Staff in wet gloves set a fogging robot's output with this part, and must see the setting at a glance. It turns a potentiometer through 270 degrees; the torque is slight.

Datum: the housing's outer face, outward positive. A printed panel covers the face up to 1 mm. The potentiometer's nut, 10 mm across flats, reaches 3 mm, and its threaded bush, 7 mm across, reaches 5 mm. The shaft is 6 mm across with 18 teeth, 0.3 mm deep, and it is split. The teeth run from 7 mm to the shaft's end at 17.8 mm.

It must come off by hand pull for service, without tools, and must not rub on the panel. It gets wiped with disinfectant. 1,000 a year.

Wet gloves call for a large, toothed grip: 37 mm across at the foot, 30 at the top and 18 high, with 36 flutes 0.4 mm deep. The taper is also the mould's draft. ABS takes the fine flutes well, and injection moulding forms everything in one straight pull.

The knob is a hollow cap with walls of about 2 mm, so it doesn't sink, and the nut and bush fit inside it. A central boss of about 10 mm starts 9 mm above the housing, clear of the bush.

The boss has the shaft's 18 teeth. Its bore narrows from 6.14 to 5.92 mm, so it starts loose and ends with 0.04 mm a side of squeeze, which the split shaft takes up. That holds against turning and still lets go to a pull. The shaft's end meets the roof of the cap and leaves 1 mm above the panel.

A groove in the top, 10 mm long and 0.5 deep, points to the setting. A plain groove can't be read at a glance: the ABS is white, so only its shadow shows. The groove is therefore filled over its full 10 x 1.4 mm with black two-part polyurethane paint, which grips ABS and withstands the disinfectant. The excess is wiped off the top before it sets. This adds a step by hand after moulding, which 1,000 a year allow.

The part in build123d (millimetres):

```python
"""Knob. Its foot is at z = 0, 2 mm above the housing's outer face; z points outward."""

import math
from build123d import *

DRAFT = 0.6
KNOB_D = 37
KNOB_TOP_D = 30
KNOB_H = 18
KNOB_FLUTES, FLUTE_R, FLUTE_DEPTH = 36, 1.2, 0.4
POT_SHAFT_D = 6
KNURL_TEETH = 18
KNURL_DEPTH = 0.3
CUT = Mode.SUBTRACT


def lean(height, angle=DRAFT):
    return height * math.tan(math.radians(angle))


def around(radius, angle):
    """The point at an angle from -y, toward +x."""
    return radius * math.sin(math.radians(angle)), -radius * math.cos(math.radians(angle))


def grown(size, by):
    """A rounded rectangle (width, depth, radius), offset all round."""
    return size[0] + 2 * by, size[1] + 2 * by, max(size[2] + by, 0.5)


def outline(points, plane=Plane.XZ):
    """A closed sketch through points; a third number rounds that corner."""
    with BuildSketch(plane) as sketch:
        with BuildLine():
            Polyline([p[:2] for p in points], close=True)
        make_face()
        for p in points:
            if len(p) == 3:
                fillet(sketch.vertices().sort_by_distance((p[0], p[1], 0))[0], p[2])
    return sketch.sketch


def rounded(size, z=0, plane=Plane.XY):
    with BuildSketch(plane.offset(z)) as sketch:
        RectangleRounded(*size)
    return sketch.sketch


def tapered(size, z0, z1, draft=DRAFT, plane=Plane.XY):
    """A rounded block that has its size at z0 and narrows toward z1."""
    with BuildPart() as body:
        loft([rounded(size, z0, plane), rounded(grown(size, -lean(abs(z1 - z0), draft)), z1, plane)], ruled=True)
    return body.part


def put(shape, places, mode=Mode.ADD):
    with Locations(*places):
        add(shape, mode=mode)


def knurl(d, z):
    return outline([around(d / 2 - KNURL_DEPTH * (k % 2), k * 180 / KNURL_TEETH) for k in range(2 * KNURL_TEETH)], Plane.XY.offset(z))


r, top = KNOB_D / 2, KNOB_TOP_D / 2
with BuildPart() as knob:
    revolve(outline([(r, 0), (top, KNOB_H, 2.5), (0, KNOB_H), (0, 7), (4.8, 7), (5, KNOB_H - 2.2), (top - 1.7, KNOB_H - 2.2), (r - 2.1, 0)]), Axis.Z)
    with Locations((0, 0, KNOB_H / 2)), PolarLocations((r + top) / 2 + FLUTE_R - FLUTE_DEPTH, KNOB_FLUTES, 180 / KNOB_FLUTES):
        Cylinder(FLUTE_R, KNOB_H + 4, rotation=(0, -math.degrees(math.atan2(r - top, KNOB_H)), 0), mode=CUT)
    loft([knurl(POT_SHAFT_D + 0.14, 7), knurl(POT_SHAFT_D - 0.08, KNOB_H - 2.2)], ruled=True, mode=CUT)
    put(tapered((10, 1.4, 0.6), KNOB_H, KNOB_H - 0.5, 10), [(7, 0)], CUT)  # pointer, filled with black paint

result = knob.part
```
